- Closes a side opening of a gripper's exhaust passage, at no more than exhaust pressure.
- The opening is an M3 x 0.5 thread in a flat aluminium face, with 4.3 mm of full thread.
- A 1.7 mm duct crosses the hole, its axis 4 mm below the face. Air must still pass.
- Seals with a rubber washer: 6 mm outside, 4 mm inside, 0.5 mm thick.
- A switch slot's edge lies 3.6 mm from the hole's axis and must stay free.
- It may stand up to 3 mm above the face.
- Fitters remove it with a common spanner; 4,000 a year.

The crossing duct sets the length. Its bore lies 3.15 to 4.85 mm below the face, and the tip ends at 4.3 mm, so about a third of the duct's width stays open.

Under the head, a shoulder 3.9 mm across and 0.4 mm high fits inside the washer and seats on the metal. It sets the squeeze of the 0.5 mm rubber to 20%, however hard the fitter pulls. Below it, a 2.3 mm neck gives the threading tool room to run out.

The hexagon is 5.5 mm across flats. Its corners reach 3.2 mm from the axis, short of the slot's edge. The head is 1.5 mm high, 1.9 mm above the face with the shoulder.

Brass C360 hexagon bar gives the spanner flats without milling; the rest is turned and nickel plated.

The part in FreeCAD (millimetres):

```python
"""Plug. The underside of its head is z = 0."""

import math
import FreeCAD as App
import Part
from FreeCAD import Vector

PLUG_TAP = (3, 0.5, 3.1, 4.3)  # M3
PLUG_AF, PLUG_HEAD, PLUG_EDGE = 5.5, 1.5, 30
PLUG_L, PLUG_NECK_D, PLUG_NECK_L = 4.7, 2.3, 1  # its tip leaves a third of the duct open
PLUG_SHOULDER_D, PLUG_SHOULDER_L = 3.9, 0.4  # seats on the body, and sets the washer's squeeze to 20%
PLUG_THREAD_AT = PLUG_SHOULDER_L + PLUG_NECK_L


def turned(points):
    """A solid of revolution about z, from a half section of (radius, z)."""
    section = Part.makePolygon([Vector(r, 0, z) for r, z in points + points[:1]])
    return Part.Face(section).revolve(Vector(0, 0, 0), Vector(0, 0, 1), 360)


d, pitch = PLUG_TAP[:2]
corner = PLUG_AF / math.cos(math.radians(30)) / 2
bevel = (corner - PLUG_AF / 2) * math.tan(math.radians(PLUG_EDGE))

corners = [Vector(corner * math.cos(math.radians(60 * i)), corner * math.sin(math.radians(60 * i)), 0)
           for i in range(6)]
plug = Part.Face(Part.makePolygon(corners + corners[:1])).extrude(Vector(0, 0, PLUG_HEAD))
plug = plug.common(turned([(0, 0), (PLUG_AF, 0), (PLUG_AF, PLUG_HEAD - 2 * bevel),
                           (2 * corner - PLUG_AF / 2, PLUG_HEAD - 2 * bevel),
                           (PLUG_AF / 2, PLUG_HEAD), (0, PLUG_HEAD)]))
plug = plug.fuse(turned([(0, 0), (PLUG_SHOULDER_D / 2, 0), (PLUG_SHOULDER_D / 2, -PLUG_SHOULDER_L),
                         (PLUG_NECK_D / 2, -PLUG_SHOULDER_L), (PLUG_NECK_D / 2, -PLUG_THREAD_AT),
                         (d / 2, -PLUG_THREAD_AT), (d / 2, -PLUG_L + 0.7 * pitch),
                         (d / 2 - 0.7 * pitch, -PLUG_L), (0, -PLUG_L)]))

result = plug.removeSplitter()
Part.show(result)
```
